- Hand nut that clamps a 22 mm glass tube in a rotating hub by squeezing a slit collet.
- Datum: the hub's front end; plus is forward.
- Hub thread: 32 mm × 1.5, from −9 to 0.
- Collet: its nose ends at +3 with 24.4 mm diameter and widens backward at 15° to the axis. It must be pushed back and inward.
- Hand wheel behind: front face at −6, with a recess at least 39.4 mm across down to −12. It is held still while this part turns.
- Another nut on the tube begins at +6.
- The joint passes 0.6 N m at up to 300 rpm and must not work loose.
- Opened by gloved fingers whenever the tube is cleaned; solvent drips are possible.
- Quantity: 3,000 a year.

This nut is handled often, sits against glass and meets solvent, so it is moulded in acetal with its thread formed by an unscrewing core.

The thread is 12 mm long and covers all 9 mm of the hub's. A 1.5 mm pitch on 32 mm climbs at only 0.9°, well below the friction angle, so the nut does not run back. In front of the thread, a 15° cone matches the collet's nose. One millimetre remains between hub end and nut, but only 0.8 mm of it serves for tightening, because the skirt then meets the wheel.

The front hole is 23.9 mm at its narrowest and leaves 0.9 mm round the glass.

A 38 mm boss carries the thread and dips into the wheel's recess. Round it hangs a 52 mm skirt with eight shallow flutes for the fingers. It stops 0.8 mm short of the wheel. The gap between boss and skirt keeps the walls near 3 mm. The front face lies at +4, 2 mm clear of the next nut.

The model, in FreeCAD:

```python
"""Tube lock. Its cone drives the collet into the hub's cone, and both close it on the tube.

z runs forward along the tube's axis; the hub's front end lies at z = 78.
"""

from math import radians, tan

import FreeCAD as App
import Part
from FreeCAD import Vector

COLLET_END = 81
COLLET_TIP = 24.4
COLLET_ANGLE = 15
LOCK_Z = 67
LOCK_SKIRT = 72.8
LOCK_END = 82
LOCK_R = 26
LOCK_THREAD = 32


def taper(height, angle):
    return height * tan(radians(angle))


def rod(d, z0, z1, draft):
    """A cone that narrows from z0 to z1."""
    height = abs(z1 - z0)
    return Part.makeCone(d / 2, d / 2 - taper(height, draft), height, Vector(0, 0, z0), Vector(0, 0, z1 - z0))


def fluted(d, count, depth, width, z0, z1, draft):
    """A drafted cylinder with flat-bottomed flutes."""
    axis = Vector(0, 0, 1)
    sections = []
    for z, grow in ((z0 - 0.01, 0), (z1 + 0.01, taper(abs(z1 - z0), draft))):
        r = d / 2 - grow
        inner = width / 2 + grow / 2
        outer = inner + 0.6
        sections.append(Part.makePolygon([
            Vector(r - depth, -inner, z),
            Vector(r + 1, -outer, z),
            Vector(r + 1, outer, z),
            Vector(r - depth, inner, z),
            Vector(r - depth, -inner, z),
        ]))
    flute = Part.makeLoft(sections, True)
    # The cone's seam falls inside a flute, so each land stays one face
    body = rod(d, z0, z1, draft).rotated(Vector(0, 0, 0), axis, 180 / count)
    return body.cut([flute.rotated(Vector(0, 0, 0), axis, 360 * (k + 0.5) / count) for k in range(count)])


def on_cone(z):
    return COLLET_TIP / 2 + taper(COLLET_END - z, COLLET_ANGLE)


ceiling = LOCK_END - 3
lock = fluted(2 * LOCK_R, 8, 0.8, 8, LOCK_SKIRT, LOCK_END, 1.5)
lock = lock.cut(rod(2 * LOCK_R - 6, LOCK_SKIRT, ceiling, 1.5))
lock = lock.fuse(rod(LOCK_THREAD + 6, ceiling, LOCK_Z, 1)).removeSplitter()
lock = lock.cut(Part.makeCylinder(LOCK_THREAD / 2, ceiling - LOCK_Z, Vector(0, 0, LOCK_Z)))
lock = lock.cut(Part.makeCone(on_cone(ceiling), on_cone(LOCK_END), LOCK_END - ceiling, Vector(0, 0, ceiling)))

result = lock
Part.show(result)
```
